A lift mast is bolted into a truck's chassis by one foot on each side. Coordinates: y aft, z up from the floor; the foot lies upright between rail and chassis cheek.

- Inner face: against the mast rail's web, y 30 to 120, from z 95 up, to be welded with 6 mm fillets.
- Lower edge: on a 20 mm base plate whose top is at z 55, from y 108 to 212.
- Outer face: toward a 20 mm chassis cheek, 21 from the rail, with a shim of about 1 between.
- Four M16 bolts of class 10.9 with 30 mm washers at y/z 62/270, 144/85, 144/200 and 144/240. The rail blocks the first from inside; the other three go in from inside.
- A load roller turns close by: 85 diameter, axis y 57, z 42.5, in the same plane.
- Load per foot: about 6 kN down and 6 kN along y.
- 240 a year.

The 21 mm space less its shim sets the thickness: 20 mm S355 plate, laser-cut.

Bolt access decides the holes. The bolt at 62/270 comes from outside, so the foot carries its M16 thread. The other three come from inside and screw into the cheek, so they get 17.5 mm clearance holes. Their washers reach forward to y 129, which stays 3 clear of the weld behind the rail.

The load is about 8.5 kN. Four M16 bolts at 100 kN each, with friction of 0.15, hold 60 kN, so nothing bears on the bolts' shanks.

The front lower corner is cut away because of the roller. The plate's edge stands at z 103 and y 108, 18 above the tyre and 8.5 behind it. Behind that it runs down to the base plate and is welded along 104 mm.

The welds to the rail set the front and lower edges. A 6 mm fillet needs at least 6 of the rail's web beside the plate. With the front edge 4 inside the rail's front edge and the lower edge 5 above the rail's end, it would lack 2 and 1. So the front edge lies at y 38 and the lower one at z 103, which leaves 8 at each.

The part in CadQuery (millimetres):

```python
"""Mast foot."""

import cadquery as cq

CLEAR = {3: 3.4, 4: 4.5, 5: 5.5, 6: 6.6, 8: 9, 10: 11, 12: 13.5, 16: 17.5}
DECK_TOP = 205
RAIL_D = 90
OUTER_Y = 30
OUTER_Z = 95
OUTER_REAR = OUTER_Y + RAIL_D
FOOT_T, FOOT_TOP, FOOT_REAR = 20, 300, 212
FOOT_BOLT, FOOT_BOLTS_INSIDE = (62, 270), [(OUTER_REAR + 24, z) for z in (85, 200, 240)]  # their washers lie 3 clear of the foot's 6 mm fillet weld
BASE_Z = 35
BASE_T = 20
BASE_TOP = BASE_Z + BASE_T
WELD_LAND = 8  # the rail's web shows this much in front of the foot and below it, for the 6 mm fillets


foot = (
    cq.Workplane("YZ")
    .polyline([
        (OUTER_Y + WELD_LAND, OUTER_Z + WELD_LAND),
        (108, OUTER_Z + WELD_LAND),
        (108, BASE_TOP),
        (FOOT_REAR, BASE_TOP),
        (FOOT_REAR, DECK_TOP),
        (170, 225),
        (170, 260),
        (100, FOOT_TOP),
        (OUTER_Y + WELD_LAND, FOOT_TOP),
    ])
    .close()
    .extrude(FOOT_T)
)
foot = foot.edges("|X").filter(lambda e: e.Center().y > 100 and 100 < e.Center().z < 230).fillet(10)
foot = foot.edges("|X").filter(lambda e: e.Center().z > 250).fillet(20)

foot = (
    foot.copyWorkplane(cq.Workplane("YZ", origin=(FOOT_T, 0, 0)))
    .pushPoints([FOOT_BOLT])
    .hole(16, FOOT_T)
    .pushPoints(FOOT_BOLTS_INSIDE)
    .hole(CLEAR[16], FOOT_T)
)

result = foot
```
